- Outer half of a mecanum wheel's hub; 8,000 a year.
- Datum: the axle at the wheel's middle plane; z outward, in mm.
- Nine steel pins, 2 × 30, cross the middle plane at radius 24.4, 40° apart, at 45° to the axle. Seen from outside, their outer ends lean clockwise. They must stand by themselves while the wheel is closed.
- On each pin turns a roller 26 long, 11.2 across its middle and 8.1 across its ends. The rollers run on a circle of radius 30.
- The other half meets this one at z = 0. Its pilot, 9 across with a flat 3.7 from the axle on the first roller's side, stands 2.5 into this half. Four 2.2 mm tapping screws come from that side at radius 12, at 45° to the first roller, and reach z = 7.5.
- A cap of radius 16 sits in the outer face, between z = 11.5 and 14.6.
- Load 4.2 N on one roller. The mould opens straight, without slides.

Pins at 45° would normally need slanted holes. I leave every seat and roller space open toward the middle plane instead, so the ABS part comes straight out of a two-part mould and the other half shuts the pins in.

Nine lugs hold the pin ends. Each seat is 1.92 mm wide for a 2 mm pin, so it grips, and a funnel leads the pin in. The pin sits 1.7 mm deep; half of 4.2 N on 2 × 1.7 mm² is 0.6 MPa. The lug faces leave 0.3 mm at the roller's end, and the lugs stay just inside the rolling circle.

Thick lugs would sink, so narrow hollows from the inside thin the rim between them.

The web is 2 mm thick. Four bosses rise to z = 9.5 and give the screws their full 7.5 mm. The pilot's hole has 0.1 mm of play all round and the same flat, so the halves close one way only. The dish has a radius of 16.2 mm near its mouth, for the cap.

The part in build123d (millimetres):

```python
"""Outer hub left."""

import functools
import math
from build123d import *

BASE = (Align.CENTER, Align.CENTER, Align.MIN)
ROLLERS, ROLLER_ANGLE = 9, 45
ROLLER_PITCH_R = 24.4
ROLLER_LENGTH = 26
PIN_D, PIN_LENGTH, PIN_PLAY = 2, 30, 0.15  # the pins are ordered to length within 0.1
PIN_FUNNEL = [(9.4, -0.1), (7, 1.7)]  # leads a pin's end into its seat: height, and how much wider than the seat
CRUSH = 0.04  # how far a gripping seat stands into the pin, on each side
LUG_FACE = ROLLER_LENGTH / 2 + 0.3
POCKET_ROWS = [(-24, 6.1), (3, 6), (8, 5.5), (LUG_FACE, 4.6)]  # along the roller, radius of its room
HUB_ROWS = [  # height, radius between lugs, radius of a lug's crest, its angle, its spread behind and ahead
    (-1, 24.4, 29.8, 20.5, 8.7, 8.8),
    (4, 24.1, 29.6, 20.5, 8.5, 8.6),
    (8, 23.7, 29.3, 20.5, 8.2, 8.9),
    (10.5, 23.2, 28.8, 21, 7.8, 8.8),
    (12.3, 22.5, 27.6, 21.5, 7.4, 8.2),
    (13.6, 21.7, 25.7, 22.5, 7.2, 7.8),
    (14.4, 20.8, 23.4, 24, 7.4, 8),
    (14.7, 19.8, 21.4, 25, 7.6, 8.5),
]
HUB_FACE = HUB_ROWS[-1][0]
DISH_R, DISH_FLOOR_R, DISH_LEAD = 16.2, 15.8, 1
WEB = 2
LUG_CORE_ARC, LUG_CORE_WIDTH, LUG_CORE_TOP = [(21.9, 25), (19.8, 36), (19.5, 50)], 2.7, 12.2  # radius and angle of three points
PILOT_D = 9
PILOT_FLAT = 3.7
PILOT_PLAY = 0.2
HUB_SCREW_R, HUB_SCREWS, HUB_BOSS_D, HUB_BOSS_TOP = 12, 4, 4.8, 9.5
TAPPING_MOUTH = 1.85
PIN_DRAFT = 0.6
ROLLER_WAY = Vector(0, math.sin(math.radians(ROLLER_ANGLE)), math.cos(math.radians(ROLLER_ANGLE)))


def roller_plane(along=0, hand=1):
    way = Vector(0, hand * ROLLER_WAY.Y, ROLLER_WAY.Z)
    return Plane(Vector(ROLLER_PITCH_R, 0, 0) + way * along, x_dir=(1, 0, 0), z_dir=way)


def all_round(shape):
    return [shape.rotate(Axis.Z, k * 360 / ROLLERS) for k in range(ROLLERS)]


def hub_section(z, valley, crest, angle, behind, ahead):
    """One scalloped contour of a hub half."""
    points, pitch, steps = [], 360 / ROLLERS, 12
    for k in range(ROLLERS * steps):
        turn = k * pitch / steps
        off = (turn - angle + pitch / 2) % pitch - pitch / 2
        r = valley + (crest - valley) * math.exp(-abs(off / (ahead if off > 0 else behind)) ** 2.6)
        points.append(Vector(r, 0, z).rotate(Axis.Z, turn))
    return Wire([Edge.make_spline(points, periodic=True, parameters=list(range(len(points) + 1)))])


@functools.cache
def hub_skin():
    """The outside of a hub half: a rounded face that swells into nine teardrop lugs."""
    return Solid.make_loft([hub_section(*r) for r in HUB_ROWS])


def room_section(radius, reach, tail, lean):
    """Across a roller: round over its back, and open to the rim and to the middle plane."""
    with BuildSketch() as room:
        with BuildLine():
            back = CenterArc((0, 0), radius, 180 + lean, 90 - lean)
            Polyline(back @ 1, (reach, -radius), (reach, tail), (back @ 0 + Vector(-math.tan(math.radians(lean)), 1) * (tail - (back @ 0).Y)), back @ 0)
        make_face()
    return room.sketch


@functools.cache
def roller_room():
    """What a hub half leaves free for one roller."""
    sections = [roller_plane(along) * room_section(radius, 16, 16, 2) for along, radius in POCKET_ROWS]
    with BuildPart() as room:
        loft(sections, ruled=True)
    return room.part


@functools.cache
def pin_pocket(inner):
    """The seat of a pin's end, open toward the other half, which shuts the pin in. The outer half's grips it, so that it stands while the wheel is closed."""
    r, tip = (PIN_D + PIN_PLAY) / 2 if inner else PIN_D / 2 - CRUSH, PIN_LENGTH / 2 + PIN_PLAY
    back = (ROLLER_PITCH_R, tip * ROLLER_WAY.Y + 0.7 * r)
    with BuildPart() as pocket:
        with BuildSketch(roller_plane(tip)):
            with Locations((0, 4 - r)):
                SlotOverall(8, 2 * r, rotation=90)
        extrude(amount=-4)
        with BuildSketch():
            with Locations(back):
                RectangleRounded(2 * r + 0.1, 10, r, align=(Align.CENTER, Align.MAX))
        extrude(amount=HUB_FACE, mode=Mode.INTERSECT)
        for z, wider in PIN_FUNNEL:
            with BuildSketch(Plane.XY.offset(z)):
                with Locations((back[0], back[1] + wider / 20)):
                    RectangleRounded(2 * r + wider, 3, 0.9, align=(Align.CENTER, Align.MAX))
        loft(ruled=True)
    return pocket.part


@functools.cache
def lug_core():
    """Hollows the rim between two lugs, from the inside."""
    with BuildPart() as core:
        with BuildSketch(Plane.XY.offset(LUG_CORE_TOP)):
            with BuildLine(mode=Mode.PRIVATE) as middle:
                ThreePointArc(*[Vector(r, 0).rotate(Axis.Z, angle) for r, angle in LUG_CORE_ARC])
            SlotArc(middle.line.edge(), LUG_CORE_WIDTH)
        extrude(amount=-LUG_CORE_TOP - 0.5, taper=-0.7)
    return core.part


def hub_hollows(inner):
    """All that a hub half lacks on the side of the rollers."""
    return [*all_round(roller_room()), *all_round(pin_pocket(inner)), *all_round(lug_core())]


def pilot_outline(play):
    """Centres the halves on each other; its flat lets them close one way only."""
    with BuildSketch() as pilot:
        Circle(PILOT_D / 2 + play)
        with Locations((PILOT_FLAT + play, 0)):
            Rectangle(PILOT_D, PILOT_D, align=(Align.MIN, Align.CENTER), mode=Mode.SUBTRACT)
    return pilot.sketch


@functools.cache
def hub_dish():
    skin = hub_skin()
    with BuildPart() as dish:
        add(skin)
        split(bisect_by=Plane.XY)
        with BuildSketch(Plane.XZ):
            Polygon((0, WEB), (DISH_FLOOR_R - 0.6, WEB), (DISH_FLOOR_R, WEB + 0.6), (DISH_R, HUB_FACE - DISH_LEAD),
                    (DISH_R + DISH_LEAD + 1, HUB_FACE + 1), (0, HUB_FACE + 1), align=None)
        revolve(mode=Mode.SUBTRACT)
    return dish.part


@functools.cache
def hub_rim(inner):
    """The dish with its lugs; the inner half's is the outer half's with wider seats."""
    dish, hollows = (hub_rim(False), all_round(pin_pocket(True))) if inner else (hub_dish(), hub_hollows(False))
    with BuildPart() as rim:
        add(dish)
        add(hollows, mode=Mode.SUBTRACT)
    return rim.part


HUB_SCREW_PLACES = [at.position for at in PolarLocations(HUB_SCREW_R, HUB_SCREWS, 180 / HUB_SCREWS)]


def outer_hub(body):
    """Adds the screw bosses and the pilot's hole."""
    pilot = pilot_outline(PILOT_PLAY / 2)
    with BuildPart() as hub:
        add(body)
        with Locations(*[at + (0, 0, WEB) for at in HUB_SCREW_PLACES]):
            Cone(HUB_BOSS_D / 2, HUB_BOSS_D / 2 - 0.15, HUB_BOSS_TOP - WEB, align=BASE)
        extrude(pilot, WEB, mode=Mode.SUBTRACT)
        with BuildSketch():
            with Locations(*HUB_SCREW_PLACES):
                Circle(TAPPING_MOUTH / 2)
        extrude(amount=HUB_BOSS_TOP, taper=PIN_DRAFT, mode=Mode.SUBTRACT)
    return hub.part


@functools.cache
def make_outer_hub_right():
    return outer_hub(hub_rim(False))


result = mirror(make_outer_hub_right(), Plane.XZ)
```
